The chassis of a small floor robot carries everything else, 3 mm above household floors; 200,000 a year. From the robot's centre on the floor (mm), it meets a 165 shell at z 12, with posts ending at z 24 on radius 72 at 63, 117, 154, 206, 270 and 334°; a 38.8 swivel at (-42,0), its drive's feet at (-49,25.6), (-46.7,-26.5) and (-27.2,-50.7), z 14, pulling up with 49 N in all when someone leans on the robot; fan screws at (27,-18), (-27,36) and (35,34), z 18.2; and two 18x6 wheels on 2x14 pins at (40,±48), z 9, with 26 N each. A 40 wide drawer, top z 16.8, slides in from +y to y -39, rises 0.8 at the end against a gasket and latches at y -52; a 14.3x52.5 cell lies along y at x 41.5, on a foam pad and under a strap with screws at (30.2,-6) and (52.8,-6), z 12.9; the board sits at z 11.8 on screws at (66,-18) and (64,24), located by a 2 mm hole at (59,-19), with a button at +x, z 7.9, and a socket at 11.5°.

So many mounts at this volume call for one ABS injection moulding, with a 1.6 mm floor.

The drawer's tunnel splits the floor almost in two, so four bridges, each 8 mm long, tie its walls together overhead. The drawer runs on two ledges 1.9 mm wide. Ramps 3 mm long at the far end lift the drawer's nose by the 0.8 mm, while its heel is a ramp itself, and an upright wall at y -52 keeps the latch.

Each wheel's pin pushes up into open seats, which take the 26 N. Sprung leaves 1.2 mm thick only stop it falling out. Their barbs give way by 0.7 mm over a free length of 10.4 mm: 1.5 x 1.2 x 0.7/10.4² = 1.2% strain, which ABS takes once at assembly.

Wells carry the shell's screw heads up to z 22.4, so short screws reach the posts. The swivel has 0.9 mm of room all round. Faces under the bridges and at the ends of the pins' seats lean 3 degrees, because the mould's halves shut there without slides.

The part in CadQuery (millimetres):

```python
"""Base."""

import math
import cadquery as cq


def polar(r, angle, about=(0, 0)):
    return about[0] + r * math.cos(math.radians(angle)), about[1] + r * math.sin(math.radians(angle))


DRAFT = 0.7
SHUT_OFF = 3  # the lean of faces on which the halves of a mould shut
ROOT, RIB_ROOT = 0.8, 0.5  # radii at the foot of a wall, and of a rib or boss
WALL = 1.4  # tunnel, swivel's collar and latch's keeper
THIN = 1.2  # wheel arches, leaves and ribs
PILOT, CLEAR, BOSS = 1.9, 2.6, 5
WELL, WELL_OUT, SEAT = 5.2, 7.8, 1.6  # counterbore for a head, and the land under the head
SOCKET_H = 1
RADIUS = 82.5
GROUND, FLOOR = 3, 1.6
DECK = GROUND + FLOOR
FOOT_R, RIM_R, RIM_Z = 80.6, 82.3, 11.8
LIP_IN = 79.9
LIP_OUT = 80.9
LIP_Z = 13.6
DECK_R = 79.3
SHELL_SCREWS = [polar(72, angle) for angle in (63, 117, 154, 206, 270, 334)]
SHELL_Z, POST = 24, 4.6  # where the dome's posts stand on the base's wells
GATE_AT, GATE_RING = (-33, 37.5), 10
BUTTON_HOLE = 7
BUTTON_Z = 7.9
PORT_ANGLE, PORT_W, PORT_H = 11.5, 8.6, 2.9
DRAWER_W, DRAWER_END, DRAWER_TOP, DRAWER_PLAY = 40, -39, 16.8, 0.3
LEDGE = 1.9
LIFT, RAMP_L, LAND = 0.8, 3, 5  # the drawer runs in under its gasket; ramps lift it, and it goes the last 5 on their lands
RUNNER_Z = DECK + LIFT
NOSE_L = 2
TONGUE_W = 13
KEEPER_Y = -52
CATCH = 0.9
ROOF_Z = 18.2  # top of the drawer's tunnel
TUNNEL_W = DRAWER_W + 2 * DRAWER_PLAY
TUNNEL_END = DRAWER_END - 0.2
BRIDGES = [-24, 42, 55, 68]
BRIDGE_L, BRIDGE_Z = 8, DRAWER_TOP + 0.15
FAN_SCREWS = [(27, -18), (-27, 36), (35, 34)]
SWIVEL_AT, SWIVEL_D, SWIVEL_PLAY = (-42, 0), 38.8, 0.9
WHEEL_D = 24
AXLE_Z = WHEEL_D / 2
IDLER_D, IDLER_W, IDLER_PIN = 18, 6, (2, 14)
IDLERS = [(40, -48), (40, 48)]
FORK_Y, LEAF_Y, LEAF_L = 5.4, IDLER_PIN[1] / 2 + 0.15, 10.4  # the outer face of a pin's seat, and the sprung leaf at the pin's end
LEAF_TOP = IDLER_D / 2 + 1
BARB, BARB_W = 0.7, 3  # how far the leaf's barb reaches under the pin
BARB_Z = (IDLER_D - IDLER_PIN[0]) / 2 - 0.05
CASE_ANGLE = -55
CASE_FEET = [(-25, 9), (19, -19), (50, -17)]
CASE_FOOT_Z = 14
CASE_PLACE = cq.Location((*SWIVEL_AT, 0)) * cq.Location((0, 0, 0), (0, 0, 1), CASE_ANGLE)
CASE_POSTS = [(CASE_PLACE * cq.Location((x, y, 0))).toTuple()[0][:2] for x, y in CASE_FEET]
CELL_L = 52.5
CELL_X = 41.5
CRADLE_D, CRADLE_Z = 15, 12.9  # takes a protected 14500 of up to 14.8; the pad presses it up into the strap
STRAP_Y = -6
STRAP_SPAN = 22.6
STRAP_HOLES = [(side * STRAP_SPAN / 2, 0) for side in (-1, 1)]
STRAP_SCREWS = [(CELL_X + x, STRAP_Y) for x, _ in STRAP_HOLES]
BOARD_T = 1.2
BOARD_TOP = RIM_Z + BOARD_T
BOARD_SCREWS, BOARD_PEG = [(66, -18), (64, 24)], (59, -19)
BOARD_PEG_HOLE = 2
PORT_TAB_W = 11
WIRE_D, CLIPS, CLIP_Z = 1.2, [(28, -35), (12, -59)], 10
MIDDLE = [(0, 0)]


def placed(part, spots):
    """Copies of a part at each of the spots."""
    return cq.Workplane(obj=cq.Compound.makeCompound([part.translate((x, y, 0)).val() for x, y in spots]))


def peg(spots, d, z0, z1, taper=DRAFT):
    """Round bosses or holes, d across at z0 and narrowing toward z1."""
    height, low = abs(z1 - z0), cq.Vector(0, 0, min(z0, z1))
    radii = [d / 2, d / 2 - height * math.tan(math.radians(taper))]
    if taper:
        solid = cq.Solid.makeCone(*(radii if z1 > z0 else radii[::-1]), height, low)
    else:
        solid = cq.Solid.makeCylinder(d / 2, height, low)
    return placed(cq.Workplane(obj=solid), spots)


def pad(spots, w, l, z0, z1, r=0, taper=DRAFT):
    """Oblong pads or pockets, w by l at z0 and narrowing toward z1."""
    height = abs(z1 - z0)
    if taper < 0:  # drawn from the wide end
        lean = height * math.tan(math.radians(-taper))
        w, l, r = w + 2 * lean, l + 2 * lean, r + lean if r else 0
        z0, z1, taper = z1, z0, -taper
    outline = cq.Sketch().rect(w, l)
    if r:
        outline = outline.vertices().fillet(r)
    block = cq.Workplane("XY").placeSketch(outline).extrude(height, taper=taper)
    if z1 < z0:
        block = block.rotate((0, 0, 0), (1, 0, 0), 180)
    return placed(block.translate((0, 0, z0)), spots)


def section(points, plane="XZ", x=0):
    return cq.Workplane(plane, origin=(x, 0, 0)).polyline(points).close()


def turned(points):
    """A section of (r, z) points revolved about z."""
    return section(points).revolve(360, (0, 0, 0), (0, 1, 0))


def lead_in(spots, d, z, way, size=0.3):
    """Chamfers the mouths of holes that run from z up (way 1) or down (way -1)."""
    return peg(spots, d + 2 * size, z, z + way * (size + 0.05), 45)


def pilot(spots, z0, z1):
    return peg(spots, PILOT, z0, z1, 0.55).union(lead_in(spots, PILOT, z0, 1 if z1 > z0 else -1))


def add_rooted(body, feature, z, radius):
    """Adds a feature and fillets the inside corners where it meets the face at height z."""
    def level(edge):
        return all(abs(edge.positionAt(t).z - z) < 0.01 for t in (0, 0.5, 1))

    before = cq.Compound.makeCompound(body.edges().filter(level).vals())

    def is_new(edge):
        return before.distance(cq.Vertex.makeVertex(*edge.positionAt(0.5).toTuple())) > 0.001

    return body.union(feature).edges().filter(lambda edge: level(edge) and is_new(edge)).fillet(radius)


def base_body():
    body = turned([(0, GROUND), (FOOT_R, GROUND), (RIM_R, RIM_Z), (0, RIM_Z)])
    return body.faces("<Z").edges().fillet(1.2)


def port_notch():
    notch = pad([(RADIUS, 0)], 12, PORT_W, RIM_Z + 0.1, RIM_Z - PORT_H, taper=4)
    notch = notch.union(pad([(RADIUS, 0)], 12, PORT_TAB_W + 1, LIP_Z + 1, RIM_Z, taper=2))  # the lip stops for the board's tab
    return notch.rotate((0, 0, 0), (0, 0, 1), PORT_ANGLE)


def wheel_arch(grow):
    """The room for an idler, larger by grow."""
    return (
        pad(MIDDLE, IDLER_D + 2.4 + 2 * grow, IDLER_W + 1.8 + 2 * grow, GROUND, IDLER_D + 1 + grow)
        .edges(">Z and |Y").fillet(8 + grow)
        .edges(">Z and |X").fillet(THIN / 2 + grow)
    )


def idler_room():
    """The arch's inside, and a seat for the pin that opens downward; its ends lean for the mould's shut-off."""
    z, r = IDLER_D / 2, IDLER_PIN[0] / 2 + 0.03
    return (
        cq.Workplane("XZ")
        .moveTo(r, z)
        .threePointArc((0, z + r), (-r, z))
        .lineTo(-BARB_W / 2, GROUND)
        .lineTo(BARB_W / 2, GROUND)
        .close()
        .extrude(LEAF_Y, both=True)
        .intersect(pad(MIDDLE, IDLER_D, 2 * FORK_Y, z + r + 0.5, GROUND, taper=-SHUT_OFF))
        .union(wheel_arch(0))
    )


def pin_leaves():
    """Two leaves that stand free in slots of the floor. The pin's ends push them aside, and their barbs spring back under it."""
    tip = IDLER_PIN[1] / 2 - BARB
    barb = [(tip, BARB_Z), (tip, BARB_Z - 0.5), (LEAF_Y + 0.1, BARB_Z - 3), (LEAF_Y + 0.1, BARB_Z)]
    leaf = pad([(LEAF_L / 2 - 1, LEAF_Y + THIN / 2)], LEAF_L + 3, THIN, GROUND, LEAF_TOP, taper=0.55)
    leaf = leaf.union(section(barb, "YZ").extrude(BARB_W / 2, both=True))
    return leaf.union(leaf.mirror("XZ"))


def under_bridges():
    """The room under each bridge, down through the ledges. Its ends lean, because the mould's halves shut off on them."""
    room = (
        pad(MIDDLE, TUNNEL_W + 0.7, 2 * RADIUS, GROUND, BRIDGE_Z)
        .edges(">Z and |Y").fillet(ROOT)
        .intersect(pad(MIDDLE, TUNNEL_W + 2, BRIDGE_L, BRIDGE_Z, GROUND, taper=-SHUT_OFF))
    )
    return placed(room, [(0, y) for y in BRIDGES])


tunnel = pad([(0, TUNNEL_END - WALL + 65)], TUNNEL_W + 2 * WALL + 0.2, 130, DECK - 0.1, ROOF_Z, 1.5).intersect(
    turned([(0, GROUND), (LIP_IN + 0.3, GROUND), (LIP_IN + 0.3, LIP_Z), (DECK_R, ROOF_Z + 0.1), (0, ROOF_Z + 0.1)])
)
arch = wheel_arch(THIN).union(
    pad([(LEAF_L + WALL / 2, 0)], WALL, 2 * (LEAF_Y + THIN), GROUND, LEAF_TOP, taper=0.55)  # the leaves' root, across the arch's end
)
land = DRAWER_END + NOSE_L + LAND
ramp = section(
    [(TUNNEL_END - 0.1, DECK), (land + RAMP_L, DECK), (land, RUNNER_Z), (TUNNEL_END - 0.1, RUNNER_Z)],
    "YZ",
    TUNNEL_W / 2 - LEDGE,
).extrude(LEDGE + 0.3)
ramps = ramp.union(ramp.mirror("YZ"))

base = (
    base_body()
    .union(turned([(0, RIM_Z), (LIP_OUT, RIM_Z), (LIP_OUT - 0.1, LIP_Z), (0, LIP_Z)]))
    .cut(turned([(0, DECK), (DECK_R, DECK), (LIP_IN, LIP_Z), (0, LIP_Z)]))
)

# Drawer tunnel: the floor runs on as two ledges with a ramp at the far end, and four bridges tie the walls
base = base.union(tunnel)
base = base.union(peg([SWIVEL_AT], SWIVEL_D + 2 * SWIVEL_PLAY + 2 * WALL, DECK - 0.1, AXLE_Z - 1))
base = base.faces("|Z").filter(lambda face: abs(face.Center().z - DECK) < 0.01).edges().fillet(ROOT)  # along rim, tunnel and collar
way = pad([(0, TUNNEL_END + 65)], TUNNEL_W, 130, DECK, ROOF_Z + 1, RIB_ROOT, taper=-DRAFT)
base = base.cut(way.faces("<Z").edges().fillet(DRAWER_PLAY))
base = base.cut(pad([(0, TUNNEL_END + 65)], TUNNEL_W - 2 * LEDGE, 130, GROUND, DECK + 1, taper=0))
base = base.union(pad([(0, y) for y in BRIDGES], TUNNEL_W + 1, BRIDGE_L, BRIDGE_Z - ROOT, ROOF_Z, taper=0))
base = base.cut(under_bridges())
base = base.union(ramps)
base = base.cut(pad([(0, TUNNEL_END - 0.7)], TONGUE_W + 3, 3, ROOF_Z + 1, RIM_Z - CATCH - LIFT - 0.5))
# keeper for the drawer's catch
keeper = pad([(0, KEEPER_Y + WALL / 2)], TONGUE_W + 2, WALL, DECK - 0.1, RIM_Z, 0.5).union(
    pad([(side * TONGUE_W / 3, KEEPER_Y + 3) for side in (-1, 1)], THIN, 5, DECK - 0.1, RIM_Z - 1.5)
)
base = add_rooted(base, keeper, DECK, RIB_ROOT)

base = base.cut(peg([SWIVEL_AT], SWIVEL_D + 2 * SWIVEL_PLAY, GROUND, ROOF_Z + 1, -DRAFT))
base = add_rooted(base, placed(arch, IDLERS), DECK, RIB_ROOT)
base = base.union(pad(IDLERS, 5.4, 2 * FORK_Y, DECK - 0.1, IDLER_D / 2 + 2.4, taper=0.55))  # seats for the pins
slot = LEAF_Y + THIN + BARB + 0.5 - FORK_Y
slots = [(x + LEAF_L / 2 - 1.85, y + side * (FORK_Y + slot / 2)) for x, y in IDLERS for side in (-1, 1)]
base = base.cut(pad(slots, LEAF_L + 3.7, slot, DECK + RIB_ROOT, GROUND, taper=0))
base = base.union(placed(pin_leaves(), IDLERS))
base = base.cut(placed(idler_room(), IDLERS))

# Wells for the shell screws
base = add_rooted(base, peg(SHELL_SCREWS, WELL_OUT + 0.4, DECK - 0.1, SHELL_Z + SOCKET_H), DECK, ROOT)
base = base.cut(peg(SHELL_SCREWS, POST + 0.7, SHELL_Z + SOCKET_H, SHELL_Z, 8))
base = base.cut(peg(SHELL_SCREWS, WELL + 0.2, GROUND, SHELL_Z - SEAT))
base = base.cut(peg(SHELL_SCREWS, CLEAR, GROUND, SHELL_Z + 1, 0))

# Bosses for gear case, fan, board and cell strap
for spots, top in ((CASE_POSTS, CASE_FOOT_Z), (FAN_SCREWS, ROOF_Z), (BOARD_SCREWS, RIM_Z), (STRAP_SCREWS, CRADLE_Z)):
    base = add_rooted(base, peg(spots, BOSS, top, DECK - 0.1, -DRAFT), DECK, RIB_ROOT)
    base = base.cut(pilot(spots, top, max(top - 6 * PILOT, DECK - 0.4)))
base = add_rooted(base, peg([BOARD_PEG], 3.2, DECK - 0.1, RIM_Z), DECK, RIB_ROOT)
base = base.union(peg([BOARD_PEG], BOARD_PEG_HOLE - 0.1, RIM_Z, BOARD_TOP + 1, 3))

# Cell cradle and wire clips
base = add_rooted(base, pad([(CELL_X, y) for y in (-16, 16)], CRADLE_D + 3, THIN, DECK - 0.1, CRADLE_Z - 1), DECK, RIB_ROOT)
base = base.cut(cq.Workplane("XZ", origin=(CELL_X, 0, CRADLE_Z)).circle(CRADLE_D / 2).extrude(20, both=True))
cell_ends = [(CELL_X, side * (CELL_L / 2 + 1)) for side in (-1, 1)]
base = add_rooted(base, pad(cell_ends, 9, THIN, DECK - 0.1, CRADLE_Z - 2), DECK, RIB_ROOT)
base = base.union(peg([(x, y + side * (WIRE_D / 2 + 1)) for x, y in CLIPS for side in (-1, 1)], 2.2, DECK - 0.1, CLIP_Z))

# Button hole, charging port and the ring round the gate
base = base.cut(cq.Workplane("YZ", origin=(RADIUS, 0, BUTTON_Z)).circle(BUTTON_HOLE / 2).extrude(5, both=True))
base = base.cut(port_notch())
base = base.cut(
    cq.Workplane("XY", origin=(*GATE_AT, GROUND)).circle(GATE_RING / 2).circle(GATE_RING / 2 - 1).extrude(0.3)
)

result = base
```
